The front half of a slim robot forearm's cover has to close round a tight bundle of air muscles. Measure along the forearm's axis, down from the elbow. Twelve finger muscles hang in a ring 48 mm across from 73 to 170 mm, and the seam plane passes midway between two of them on each side. Swollen to 12 mm, they fill a circle 60 mm across from 85 to 142 mm; their ends fill one of 56 mm. At 69.5 mm a metal disc has a flat on each side, 28 mm from the axis, with an M3 thread in its middle, on the seam plane. At 202 and 210.3 mm a bar 12 mm thick has 3.4 mm holes running front to back; the wrist's muscles pass close on both sides of it. The cover begins under a fixed elbow cap, 61 mm across at 26.5 mm, and turns against it. It must stay under 75 mm thick. The back half meets it in the middle plane. Light knocks only; one a year.

With muscles 60 mm across and 75 mm allowed, the wall must be thin and the fixings must use the few gaps. I print it in PA12, 2 mm thick; it is 68 mm across at its thickest and 47 mm at the wrist.

At the wrist end, two bosses with 2.3 mm pilot holes bear on the bar and take screws from behind. They are flattened to 6.8 mm wide so that the wrist's muscles pass.

There is no room for bosses beside the muscles. Near the elbow a tongue, 2.3 mm thick, instead reaches across the seam on each side and lies on the disc's flat. One countersunk M3 screw in the seam clamps it there, together with an ear of the back half.

Between the fixings, from 100 to 140 mm, a 1.2 mm lip runs under the back half's edge and keeps the long seam level. It reaches up to 0.65 mm into the muscles' circle, but in the gap between two of them, which it clears by 0.5 mm.

The model, in build123d:

```python
"""Forearm front left. The origin lies on the forearm's axis, level with the elbow's; z points up, so the brief's distances are negative here, and the front is toward -y."""

import functools
import math
from collections import namedtuple
from build123d import *

LEFT = 1
RIGHT = -1
FRONT = True
SIDES = {LEFT: "left", RIGHT: "right"}
WALL, THIN_WALL, SEAM = 2.5, 2, 0.5
FORE = [(z, -r, r, -r, r, 2) for z, r in ((-218, 23.5), (-198, 26.4), (-182, 29.5), (-171, 30.9), (-140, 32.8), (-100, 33.4), (-72, 34.1), (-54, 32.8), (-40, 32), (-27, 30.6))]
FLANKS = {"side": lambda u: u, "inside": lambda u: -min(u, 0) ** 2, "outside": lambda u: max(u, 0) ** 2}
X, Y, Z = Vector(1, 0, 0), Vector(0, 1, 0), Vector(0, 0, 1)
CUT, KEEP = Mode.SUBTRACT, Mode.INTERSECT


def block(x, y, z, mode=Mode.ADD):
    """A box between the given limits; one number stands for plus and minus."""
    x, y, z = (sorted(v) if isinstance(v, tuple) else (-v, v) for v in (x, y, z))
    with Locations((x[0], y[0], z[0])):
        Box(x[1] - x[0], y[1] - y[0], z[1] - z[0], align=Align.MIN, mode=mode)


def rod(d, at, along, length, mode=Mode.ADD):
    with Locations(Plane(at, z_dir=along)):
        Cylinder(d / 2, length, align=(Align.CENTER, Align.CENTER, Align.MIN), mode=mode)


def outline(points):
    """A sketch through corners (u, v), or (u, v, radius)."""
    with BuildSketch() as sketch:
        Polygon(*(p[:2] for p in points), align=None)
        for p in points:
            if len(p) == 3:
                fillet(sketch.vertices().sort_by_distance(p[:2])[0], p[2])
    return sketch.sketch


def both(half):
    """The whole of a symmetric run of points, from its half right of the middle."""
    return [(-p[0], *p[1:]) for p in reversed(half) if p[0]] + list(half)


def prism(sketch, along, limits, mode=Mode.ADD):
    """Extrudes a sketch drawn in (y, z) along X, in (x, z) along Y, or in (x, y) along Z."""
    low, high = sorted(limits) if isinstance(limits, tuple) else (-limits, limits)
    plane = Plane.YZ if along == X else Plane.XZ if along == Y else Plane.XY
    extrude(Pos(along * low) * (plane * sketch), amount=high - low, dir=along, mode=mode)


def turned(profile, axis=Z):
    """Revolves (radius, place along the axis)."""
    across = Y if axis == X else X
    revolve(Plane((0, 0, 0), x_dir=across, z_dir=across.cross(axis)) * outline(profile), Axis((0, 0, 0), axis))


def eased(rows, step, share=1):
    """Rows at even steps, on curves through the given ones that never overshoot. step: mm, or a function of the height."""
    spans = [math.hypot(b[0] - a[0], max(abs(v - u) for u, v in zip(a[1:], b[1:]))) for a, b in zip(rows, rows[1:])]
    rates = [[(v - u) / h for u, v in zip(a, b)] for a, b, h in zip(rows, rows[1:], spans)]
    slopes = [rates[0], *([2 * p * q / (p + q) if p * q > 0 else 0 for p, q in zip(a, b)] for a, b in zip(rates, rates[1:])), rates[-1]]

    def row_at(s, k=0):
        while k < len(spans) - 1 and s > spans[k]:
            s, k = s - spans[k], k + 1
        t, h = s / spans[k], spans[k]
        return [(1 + 2 * t) * (1 - t) ** 2 * a + t * (1 - t) ** 2 * h * p + t * t * (3 - 2 * t) * b + t * t * (t - 1) * h * q
                for a, b, p, q in zip(rows[k], rows[k + 1], slopes[k], slopes[k + 1])]

    marks = [0]
    while marks[-1] < sum(spans):
        marks.append(marks[-1] + share * (step(row_at(marks[-1])[0]) if callable(step) else step))
    return [row_at(s * sum(spans) / marks[-1]) for s in marks]


def oval(share, n):
    return max(1 - abs(share) ** n, 0) ** (1 / n)


def with_shoulders(t, half, y0, y1, n, reach, thick, blend=5):
    """The point at angle t on a row whose oval runs out into a round-ended shoulder on each side."""
    x = half * math.sin(t) + (max(half, reach) - half) * math.sin(t) ** 7
    ribs, arm = ((y1 - y0) / 2 * oval(x / half, n)) ** blend, (thick * oval(max(abs(x) - reach + thick, 0) / thick, 2.2)) ** blend
    return x, (y0 + y1) / 2 * (1 - min(thick / 40, 1) * min(abs(x) / half, 1) ** 2) + math.copysign((ribs + arm) ** (1 / blend), math.cos(t))


def dome(far, upward):
    """1 in the middle, and running out where far is 1: sharply below, and gently where upward is 1."""
    blend = 0.08 + 0.3 * upward
    return (blend * math.log1p(math.exp((1 - far ** 2) / blend))) ** (0.7 + 0.4 * upward)


def ring(row, swells, count, crowd):
    """Points round one row, from the back; crowd packs them closer in front."""
    z, x0, x1, y0, y1, n, *shoulders = row
    points = []
    for k in range(count):
        t = 2 * math.pi * k / count
        t += crowd * math.sin(t)
        r = (abs(math.sin(t)) ** n + abs(math.cos(t)) ** n) ** (-1 / n)
        u, v = r * math.sin(t), r * math.cos(t)
        x, y = with_shoulders(t, *row[2:]) if shoulders else ((x0 + x1 + u * (x1 - x0)) / 2, (y0 + y1 + v * (y1 - y0)) / 2)
        x += sum(s.rise * math.exp(-((y - s.at) / s.across) ** 2 - abs((z - s.z) / (s.up if z > s.z else s.down)) ** s.blunt) * FLANKS[s.toward](u) for s in swells if s.toward in FLANKS)
        shift = Vector()
        for s, side in ((s, side) for s in swells if s.toward not in FLANKS for side in (SIDES if s.at else [1])):
            off = side * x - s.at
            high = z - s.z + s.droop * off ** 2 - s.slope * off
            upward = high / (s.up if high > 0 else s.down)
            if (far := math.hypot(off / s.across * (1 + s.flare * min(max(upward, 0), 1)), upward)) < 3:
                way = Z if s.toward == "top" else Vector(side * s.splay, -1, 0) * math.sin(min(max(-v, 0) / 0.6, 1) * math.pi / 2) ** 2
                shift += way * s.rise * (math.exp(-far ** s.blunt) if s.blunt else dome(far, math.tanh(1.5 * max(upward, 0)) ** 2))
        points.append(Vector(x, y, z) + shift)
    return points


def skin(rows, swells=(), wall=0, step=16, count=24, crowd=0, shut=""):
    """A smooth solid through rows. With wall: the room inside it, which runs out past each end that isn't shut ("top", "bottom")."""
    for finer in range(20):  # a loft of a higher degree than 3 ripples: then the rows are set a little closer
        grid = [ring(row, swells, count, crowd) for row in eased(rows, step, 1 - 0.02 * finer)]
        if wall:
            last = len(grid) - 1
            grid = [[p + (line[(j + 1) % count] - line[j - 1]).cross(grid[min(i + 1, last)][j] - grid[max(i - 1, 0)][j]).normalized() * wall
                     for j, p in enumerate(line)] for i, line in enumerate(grid)]
            low, high = rows[0][0] + (wall if "bottom" in shut else -0.5), rows[-1][0] - (wall if "top" in shut else -0.5)
            grid = [[Vector(p.X, p.Y, z) for p in line] if z else line for line, z in zip(grid, [low, *[None] * (last - 1), high])]
        solid = Solid.make_loft([Wire([Edge.make_spline(line, periodic=True, parameters=list(range(count + 1)))]) for line in grid])
        if solid.faces().filter_by(GeomType.BSPLINE)[0].geom_adaptor().VDegree() <= 3:
            break
    return solid


Fixing = namedtuple("Fixing", "at frame way screw seat", defaults=(4,))
TAPPING = {2.9: (5.5, 2.4, 3.4, 2.3), 4.2: (8, 3.2, 4.5, 3.4)}  # head across and high, clearance hole, pilot hole


def post(d, x, y, z, way, length=200):
    return Solid.make_cylinder(d / 2, length, Plane((x, y, z), z_dir=Y * way))


def hollow(rows, fixings, swells=(), wall=WALL, plain=None, pads=(), **how):
    """A shell with the bosses and holes of its screws. plain: the swellings that the inside follows, if not all; pads: further solids on its inside."""
    bosses, holes = list(pads), []
    for (x, z), frame, way, (d, length), seat in fixings:
        head, _, clear, pilot = TAPPING[d]
        near, far = frame[::-way]
        bosses += [post(head + 3.5, x, near, z, way), post(2.7 * d, x, far, z, -way)]
        holes += [post(head + 0.7, x, near + way * seat, z, way) + post(clear, x, near - way * 0.1, z, way, seat + 1),
                  post(pilot, x, far + way * 0.1, z, -way, length - seat - abs(far - near) + 1.6)]
    room = skin(rows, swells if plain is None else plain, wall, **how).cut(*bosses)
    return skin(rows, swells, **how).cut(*room.solids(), *holes)


def half(shell, front, y=0):
    """Starts a piece as the front or the back half of a shell."""
    add(shell)
    block(400, (y - SEAM / 2, 400) if front else (-400, y + SEAM / 2), 2000, CUT)


FORE_FIX = [Fixing((0, z), (-6, 6), 1, (2.9, 32), 8) for z in (-202, -210.3)]
FORE_SCREW_Z, FORE_FLAT, FORE_TONGUE, FORE_EAR, FORE_HEAD, FORE_LIP = -69.5, 28, 30.3, 5.5, 33.6, 1.2
CUFF = [(11.5, -215, 14), (-12, -220, 14)]  # scallops: x, z, across


@functools.cache
def forearm_shell():
    return hollow(FORE, FORE_FIX, wall=THIN_WALL, step=12, count=16)


def seam_ear(radius, start, end):
    """Seen from the side: across the seam, from start to its round end."""
    return Pos(0, FORE_SCREW_Z) * Rot(0, 0, -90) * slot_outline(radius, start, end, radius - 0.01)


def make_turned(profile):
    with BuildPart() as piece:
        turned(profile)
    return piece.part


def slot_outline(half, start, end, radius):
    """Open at start, with round corners at end."""
    return outline(both([(half, start), (half, end, radius)]))


def stood(at, way, x=None):
    """The place of a piece whose z points along way."""
    return Plane(at, x_dir=x, z_dir=way).location


front = FRONT
window = False

with BuildPart() as shell:
    half(forearm_shell(), front)
    (z0, r0), (z1, r1) = ((z, r - THIN_WALL - 0.25) for z, _, r, *_ in FORE[4:6])
    for s in SIDES:
        block((s * 3.4, s * 6), 13.5, (FORE_FIX[0].at[1] + 6, FORE_FIX[1].at[1] - 6), CUT)  # the bosses pass between the wrist's muscles
        if front:
            prism(seam_ear(FORE_EAR, -13, FORE_EAR), X, (s * FORE_FLAT, s * FORE_TONGUE))
            block((s * FORE_TONGUE, s * (FORE_TONGUE + 1.2)), (-11, -FORE_EAR - SEAM), (FORE_SCREW_Z - FORE_EAR, FORE_SCREW_Z + FORE_EAR))
            prism(seam_ear(FORE_EAR + SEAM, 1, -FORE_EAR - SEAM), X, (s * FORE_TONGUE, s * 40), CUT)
            for span, out in (((-4, 2.5), 0), ((-4, -SEAM / 2), 1)):
                prism(outline([(s * (r0 - FORE_LIP), z0), (s * (r0 + out), z0), (s * (r1 + out), z1), (s * (r1 - FORE_LIP), z1)]), Y, span)
        else:
            with BuildPart():
                add(skin(FORE, step=12, count=16))
                prism(seam_ear(FORE_EAR, SEAM / 2, -FORE_EAR), X, (s * FORE_TONGUE, s * 40), KEEP)
            block((s * FORE_TONGUE, s * (FORE_TONGUE + 2.2)), (SEAM / 2, FORE_EAR + 1), (FORE_SCREW_Z - FORE_EAR, FORE_SCREW_Z + FORE_EAR))
        add(stood((s * FORE_HEAD, 0, FORE_SCREW_Z), X * s) * make_turned([(0, -7), (1.7, -7), (1.7, -1.66), (3.4, 0.04), (3.4, 2), (0, 2)]), mode=CUT)  # ISO 10642, M3
    if window:  # on the outer side of the right arm, whose cuff is scalloped too
        prism(outline([(-14, -108, 6), (3, -112), (3, -79), (-14, -81, 6)]), X, (-60, -10), CUT)
        for x, z, d in CUFF:
            rod(d, (x, -4, z), -Y, 30, CUT)

result = shell.part
```
